- Front frame of a sealed sewer camera: it holds the window and six lamps.
- Datum: the housing's front face, z forward, on the lens axis.
- Housing: radius 38 with flats at y = ±24.5; a cord seal runs close inside that edge. M2 threads on a 30.5 radius, at ±18° from the x axis on both sides, for M2 × 12 sealing screws with an O-ring under the head.
- Lens barrel: 30 diameter, ends at z = 1.5.
- Window: 38 × 3, with a 35 × 1.5 O-ring, held by a screwed ring with M42 × 0.75 and a 48 mm collar.
- Lamps: 8 diameter, 11 long, flange 9 × 2 at z = 0, bedded in potting compound and soldered to a board behind. They stand on a 29.5 radius, at 0 and ±36° on both sides.
- It swings 120° each way between walls 50 apart, about a y axis 21 behind the datum; the floor between the walls is 47 from that axis.
- 10 m of water outside, 0.5 bar of air inside; 120 a year.

Window, thread and seal share one axis, so this is a turned piece in 6061-T6, with flats and holes milled afterwards. The flats follow the housing at ±24.5 and leave 0.5 to each wall. The rim tapers from radius 38 to 35, so that its front edge swings at 46.4 and clears the floor.

It is 10 mm thick. A 32 mm opening clears the lens barrel. The window lies in a 38.4 seat on its O-ring, whose groove squeezes the 1.5 cord to 1.15. In front of it the M42 thread takes the ring. Water presses the window onto its seal, and the ring holds it against the air inside.

The lamps go in from behind. Their flanges sink into 9.2 mm counterbores, 2.1 deep, so they cannot be pushed out and they stand true while the board is soldered on. The 8.1 holes start more than 1 mm outside the ring's collar. Potting compound fills the gap round each lamp and keeps the water out.

The four screw heads sit 3.5 deep, and the back face stays flat for the housing's cord seal. The screws pass inside that seal, so each closes its own hole with the O-ring under its head.

The part in build123d (millimetres):

```python
"""Bezel. Holds the window against an O-ring; the lens ring's thread is M42 x 0.75. The lamps go in from behind, and stand in it while they are soldered. Here z counts from the camera's swivel axis, so the housing's front face is at z = 21."""

from math import cos, radians, sin
from build123d import *

def polar(radius, angle):
    return radius * cos(radians(angle)), radius * sin(radians(angle))


CLEARANCE = {2: 2.4, 2.5: 2.9, 3: 3.4, 4: 4.5, 5: 5.5}
SPOT_FACE = {2: 4.2, 2.5: 5, 3: 6, 4: 7.5}
LEAD = 0.5  # bevel on the rim's front edge
BIG_CORD = (1.5, 2, 1.15, 3)
LED_D = 8
CAMERA_R = 38
CAMERA_FLAT = 24.5
BEZEL_Z = 21
BEZEL_FRONT = 31
BEZEL_R = 35
RING_LEDS = [polar(29.5, side + a) for side in (0, 180) for a in (-36, 0, 36)]
BEZEL_SCREWS = [polar(30.5, side + a) for side in (0, 180) for a in (-18, 18)]
LENS_THREAD = 42
WINDOW = (38, 3)
WINDOW_Z = 24
WINDOW_GROOVE_R = 17.25
WINDOW_PLAY = 0.1
LED_BOARD_HOLE = 31
FLANGE_SEAT = (9.2, 2.1)
UP = (0, 0, 1)
DOWN = (0, 0, -1)
TOP_DOWN = (Align.CENTER, Align.CENTER, Align.MAX)


def outline(points, plane=Plane.XY):
    """A face through (x, y) corners; a third number rounds that corner."""
    area = sum(a[0] * b[1] - b[0] * a[1] for a, b in zip(points, [*points[1:], points[0]]))
    with BuildSketch() as sketch:
        Polygon(*[p[:2] for p in (points if area > 0 else points[::-1])], align=None)
        for x, y, radius in (p for p in points if len(p) > 2):
            fillet(sketch.vertices().sort_by_distance((x, y, 0))[0], radius)
    return plane * sketch.sketch


def section(profile):
    """The half section (radius, z) of a turned piece."""
    return outline(profile, Plane.XZ)


def facing(way, *points):
    """Places on a face that looks that way."""
    return Locations(*[Plane(origin=p, z_dir=way).location for p in points])


def bore(d, depth, lead=0.0):
    Cylinder(d / 2, depth, align=TOP_DOWN, mode=Mode.SUBTRACT)
    if lead:
        Cone(d / 2, d / 2 + lead, lead, align=TOP_DOWN, mode=Mode.SUBTRACT)


def counterbored(d, depth, seat):
    bore(CLEARANCE[d], depth)
    bore(SPOT_FACE[d], seat)


WINDOW_FRONT, WINDOW_LAND, WINDOW_GROOVE_Z, WINDOW_SEAT_R = WINDOW_Z + WINDOW[1], WINDOW_Z - WINDOW_PLAY, WINDOW_Z - BIG_CORD[2], WINDOW[0] / 2 + 0.2
BEZEL = [(LED_BOARD_HOLE / 2 + 0.5, BEZEL_Z), (CAMERA_R, BEZEL_Z), (BEZEL_R, BEZEL_FRONT - LEAD), (BEZEL_R - LEAD, BEZEL_FRONT), (LENS_THREAD / 2, BEZEL_FRONT), (LENS_THREAD / 2, WINDOW_FRONT + 0.5),
         (LENS_THREAD / 2 + 0.2, WINDOW_FRONT + 0.5), (LENS_THREAD / 2 + 0.2, WINDOW_FRONT - 1), (WINDOW_SEAT_R, WINDOW_FRONT - 1), (WINDOW_SEAT_R, WINDOW_LAND), (LED_BOARD_HOLE / 2 + 0.5, WINDOW_LAND)]

with BuildPart() as bezel:
    revolve(section(BEZEL), Axis.Z)
    Box(4 * CAMERA_R, 2 * CAMERA_FLAT, 4 * CAMERA_R, mode=Mode.INTERSECT)
    with BuildSketch(Plane.XY.offset(WINDOW_GROOVE_Z)):
        Circle(WINDOW_SEAT_R)
        Circle(WINDOW_GROOVE_R, mode=Mode.SUBTRACT)
    extrude(amount=BIG_CORD[2], mode=Mode.SUBTRACT)
    with facing(UP, *[(x, y, BEZEL_FRONT) for x, y in RING_LEDS]):
        bore(LED_D + 0.1, BEZEL_FRONT - BEZEL_Z, 0.3)
    with facing(DOWN, *[(x, y, BEZEL_Z) for x, y in RING_LEDS]):
        bore(*FLANGE_SEAT)
    with facing(UP, *[(x, y, BEZEL_FRONT) for x, y in BEZEL_SCREWS]):
        counterbored(2, BEZEL_FRONT - BEZEL_Z, 3.5)

result = bezel.part
```
